A 400 W motor inside a food grater's column cools itself only if its fan draws air along the windings, so a duct in two halves encloses it, and this is the control-side half (50,000 a year). Back from the motor's mounting face lie the stator, a 70 mm cylinder with side flats 60 mm apart, at 23 to 48 mm; brush holders reaching 33 mm from the axis; a 21 mm bearing boss ending at 92 mm; the 59 mm fan's blades at 94 to 104 mm; and the slotted rear wall at 119 mm on the axis, leaning forward 3° toward its top. The other half meets this one in the upright plane through the axis, with 2.9 mm screws 42.3 mm above and below it at 56 mm; windings may reach 130 °C, and everything must stay within 47 mm of the axis.

Hot windings and mains parts call for a flame-retardant plastic that keeps its stiffness when warm: PA6-GF30 V0, moulded as an open half shell with 1.8 mm walls.

The bore's radius is 37.5 mm, which leaves 2.5 mm for air round the stator and more beside its flats. Two notched ribs grip the stator's corners on this side. The joint face stops 0.2 mm short of the middle plane, so the screws close the halves on the stator and not on each other. The duct needs no other support.

Just ahead of the fan, a wall with a 44 mm eye separates suction from outlet. Without it the fan would draw its own warm air back round its rim. The bearing boss fits through the eye with room for the flow. The rear end is cut at 3° and stops 1 mm from the slotted wall. Deep ears with 2.4 mm holes take the screws.

CAD program (CadQuery, mm):

```python
"""Air guide: z runs forward along the motor's axis, x toward the control side and y up. The motor's mounting face is at z = 11."""

from math import radians, sqrt, tan
import cadquery as cq

WALL = 2.5
COLUMN_FRONT = -8.5
COLUMN_BACK = 107.5
COLUMN_W = 113
COLUMN_TOP = 225.5
LEAN_FRONT, LEAN_BACK, LEAN_SIDE = 1, 3, 2
AXIS_Z = 170
MOTOR_Z = 11
STATOR_D, STATOR_W, STATOR_L, STATOR_Z = 70, 60, 25, -23
GUIDE_R, GUIDE_T, GUIDE_FRONT, GUIDE_SLIT, EYE_R, EYE_Z = 37.5, 1.8, -6, 0.4, 22, -80.6
GUIDE_SCREW_Y = 42.3
GUIDE_SCREW_Z = -45
TIGHT = 0.03


def slope(angle):
    return tan(radians(angle))


def column_at(z):
    """Front, back and half width of the column at a height."""
    down = COLUMN_TOP - z
    return COLUMN_FRONT - down * slope(LEAN_FRONT), COLUMN_BACK + down * slope(LEAN_BACK), COLUMN_W / 2 + down * slope(LEAN_SIDE)


def cylinder(radius, height):
    return cq.Workplane("XY").cylinder(height, radius)


def face(z=0, x=GUIDE_SLIT / 2, y=0):
    """Upright workplane facing +x, centred at a place z along the motor's axis."""
    return cq.Workplane("YZ", origin=(x, y, z))


lean = LEAN_BACK
ear = 8
hole = 2.4

rear = WALL + 1 - column_at(AXIS_Z)[1]
stack, length = MOTOR_Z + STATOR_Z - STATOR_L / 2, -2 * rear

guide = (
    face()
    .polyline([(-50, GUIDE_FRONT), (-50, rear - 50 * slope(lean)), (50, rear + 50 * slope(lean)), (50, GUIDE_FRONT)])
    .close()
    .extrude(GUIDE_R + 5, taper=0.6)
    .intersect(cylinder(GUIDE_R + GUIDE_T, length + 10))
)

ears = (
    face(GUIDE_SCREW_Z)
    .placeSketch(cq.Sketch().rect(2 * GUIDE_SCREW_Y + 6.4, 6.4).vertices().fillet(1.8))
    .extrude(ear, taper=1)
)
screws = (
    face(GUIDE_SCREW_Z)
    .pushPoints([(-GUIDE_SCREW_Y, 0), (GUIDE_SCREW_Y, 0)])
    .circle(hole / 2)
    .extrude(ear)
)
guide = guide.union(ears).cut(cylinder(GUIDE_R, length + 10)).cut(screws)

eye = (
    face(EYE_Z)
    .rect(2 * (GUIDE_R + GUIDE_T), 1.5)
    .extrude(GUIDE_R + GUIDE_T, taper=-0.6)
    .intersect(cylinder(GUIDE_R + GUIDE_T / 2, length))
    .cut(cylinder(EYE_R, length))
)

# ribs, notched for the stator's corners
flare = 2 * 6 * slope(1)
rib = (
    face(stack, STATOR_W / 2 - 2, sqrt(STATOR_D ** 2 - STATOR_W ** 2) / 2)
    .rect(1.5, STATOR_L + 8)
    .workplane(offset=6)
    .rect(1.5 + flare, STATOR_L + 8 + flare)
    .loft(ruled=True)
)
stator = (
    cylinder(STATOR_D / 2 - TIGHT, STATOR_L + 0.3)
    .intersect(cq.Workplane("XY").box(STATOR_W - 2 * TIGHT, STATOR_D, STATOR_L + 0.3))
    .translate((0, 0, stack))
)

result = guide.union(eye).union(rib).union(rib.mirror("XZ")).cut(stator)
```
